- Holds a damp cloth under a floor robot and wipes a strip at least 150 mm wide. The owner takes it off by hand to wash the cloth.
- Datum: midway between the two mounting windows, on the robot's flat underside; +y rearward, z up. The floor is at z = -10.
- Windows: x = 52.1 to 54.6 on each side, 8.5 mm long. Inside, on the outer side of each, stands an ABS wall with its top edge at z = 7.7.
- Cloth: about 4 mm thick when loose, held by two self-adhesive hook strips, 168 × 16 × 1.3 mm.
- Free area: tyres at x = ±102.5, a scraper ahead of y = -56.5, dirt-guiding ribs and the side brushes' bristles ahead of y = -48.8 from x = ±48 outward, air outlets behind y = 58.
- Drag of a few newtons; water and mild cleaner.
- 50,000 a year.

The plate is one ABS moulding with its clips moulded on, so there is nothing to assemble but the two hook strips.

It measures 174 × 96 mm, inside the free area and wider than the strip asked for. Its lower face is at z = -6.8, which leaves 3.2 mm for the cloth, so the floor presses it lightly. The 2.4 mm web would bend alone, so a rim and a grid of ribs rise from it to the robot's underside and rest there. The strips lie in shallow recesses along the front and rear edges, where the cloth would lift first. They stand 0.5 mm proud of the lower face, so the cloth has 2.7 mm there.

Each clip is 1.4 mm thick and reaches 11.3 mm up from the web to the wall's edge, and 12 mm to the barb's point. Snapping in bends it 0.7 mm: 1.5 × 1.4 × 0.7 / 12² = 1.0 % strain. The barb's back rises 0.7 mm and so stands at about 45° to the pull, which lets go up to a friction of about 1. At 60° it would slide off the wall only while friction stays under 1 / tan 60° = 0.58, and dry ABS on ABS can have 0.6 or more: the clips could lock, and the owner then couldn't pull the plate off. Windows beside the clips let the mould form the barbs without slides.

CAD program (CadQuery, mm):

```python
"""Mop plate. The origin lies on the floor, 43 mm ahead of the brief's datum and 10 mm under it."""

import cadquery as cq

SIDES = 1, -1  # right, left
DRAFT = 0.6
SHUT_OFF = 3  # lean of the edges along which cavity and core close on each other
SEAM = 0.2  # play at each end of a hook strip
BELLY_Z = 10
MOP_L, MOP_W, MOP_Y, MOP_Z, MOP_FACE_Z, MOP_T = 174, 96, 43, 3.2, 4, 2.4
STRIP_L = 168
STRIP_W = 16
STRIP_OFFSET = 37.3
MOP_RIBS_X, MOP_RIB_PITCH, MOP_RIB_W = (4.8, 14.4, 24, 33.5, 43, 54.5, 66, 75.5), 9.6, 1
CLIP_X, CLIP_W, CLIP_T = 54.5, 8.5, 1.4
CLIP_BARB, CLIP_BARB_RISE, CLIP_CATCH_Z = 0.8, 0.7, 17.7  # the barb's back stands at about 45 degrees to the pull, so that friction can't lock it
MOP_GATE, MOP_PAD, MOP_PAD_D = (-9.6, 45.5), (38.2, 24), 7


def level(z):
    """A horizontal workplane at height z, centred on the plate."""
    return cq.Workplane("XY", origin=(0, MOP_Y, z))


def plan(inset):
    return cq.Sketch().rect(MOP_L - 2 * inset, MOP_W - 2 * inset).vertices().fillet(3 - inset)


top = MOP_FACE_Z + MOP_T
columns = sorted(side * x for x in (*MOP_RIBS_X, STRIP_L / 2 + MOP_RIB_W / 2) for side in SIDES)
rows = [k * MOP_RIB_PITCH for k in (-2.5, -1.5, -0.5, 0.5, 1.5, 2.5)]
back, tip = CLIP_X - CLIP_T, CLIP_CATCH_Z + 3
hook = [(back - 0.8, top - 1), (CLIP_X, top - 1), (CLIP_X + 0.12, CLIP_CATCH_Z), (CLIP_X + CLIP_BARB, CLIP_CATCH_Z + CLIP_BARB_RISE), (CLIP_X - 0.3, tip),
    (back + 0.3, tip), (back, top + 1), (back - 0.25, top + 0.3), (back - 0.8, top)]

# tray
plate = level(BELLY_Z).placeSketch(plan(0)).extrude(MOP_Z - BELLY_Z, taper=2)
plate = plate.faces("<Z").edges().fillet(0.8)
plate = plate.cut(level(BELLY_Z).placeSketch(plan(2)).extrude(top - BELLY_Z, taper=2))

# ribs on the upper side
rib_h = BELLY_Z - (top - 0.5)
plate = plate.union(
    level(top - 0.5)
    .pushPoints([(x, 0) for x in (-66, -43, -14.4, 14.4, 43, 66)])
    .rect(1.4, MOP_W - 2)
    .extrude(rib_h, taper=DRAFT)
)
plate = plate.union(
    level(top - 0.5)
    .pushPoints([(0, y) for y in (-29, -9.6, 9.6, 29)])
    .rect(MOP_L - 2, 1.4)
    .extrude(rib_h, taper=DRAFT)
)

# cells and strip seats on the underside
cells = level(MOP_Z)
for x0, x1 in zip(columns, columns[1:]):
    x = (x0 + x1) / 2
    centres = [(x, y) for y in rows if not (abs(abs(x) - CLIP_X) < 10 and abs(y) < MOP_RIB_PITCH)]
    cells = cells.pushPoints(centres).rect(x1 - x0 - MOP_RIB_W, MOP_RIB_PITCH - MOP_RIB_W)
plate = plate.cut(cells.extrude(MOP_FACE_Z - MOP_Z))
plate = plate.cut(
    level(MOP_Z)
    .pushPoints([(0, -STRIP_OFFSET), (0, STRIP_OFFSET)])
    .rect(STRIP_L + 2 * SEAM, STRIP_W + 0.2)
    .extrude(MOP_FACE_Z - MOP_Z)
)

# windows around the clips
window = (
    level(MOP_Z)
    .center(CLIP_X + 0.4, 0)
    .rect(10.2, 12.6)
    .extrude(top - MOP_Z)
    .edges("|Z")
    .fillet(1.5)
    .cut(level(MOP_Z).center(CLIP_X - 3, 0).rect(6, CLIP_W).extrude(top - MOP_Z))
)
plate = plate.cut(window).cut(window.mirror("YZ"))

# clips
clip = (
    cq.Workplane("XZ", origin=(0, MOP_Y, 0))
    .polyline(hook)
    .close()
    .extrude(CLIP_W / 2, both=True)
    .intersect(level(top - 1.5).rect(MOP_L, CLIP_W).extrude(tip - (top - 1.5), taper=SHUT_OFF))
)
plate = plate.union(clip).union(clip.mirror("YZ"))

# gate and pads
plate = plate.union(
    cq.Workplane("XZ", origin=(*MOP_GATE, 0))
    .polyline([(0, MOP_Z), (1.2, MOP_Z), (2.2, MOP_FACE_Z + 0.1), (0, MOP_FACE_Z + 0.1)])
    .close()
    .revolve(360, (0, 0, 0), (0, 1, 0))
)
plate = plate.union(
    level(MOP_FACE_Z - 0.2)
    .rarray(2 * MOP_PAD[0], 2 * MOP_PAD[1], 2, 2)
    .circle(MOP_PAD_D / 2)
    .extrude(0.2)
)

result = plate
```
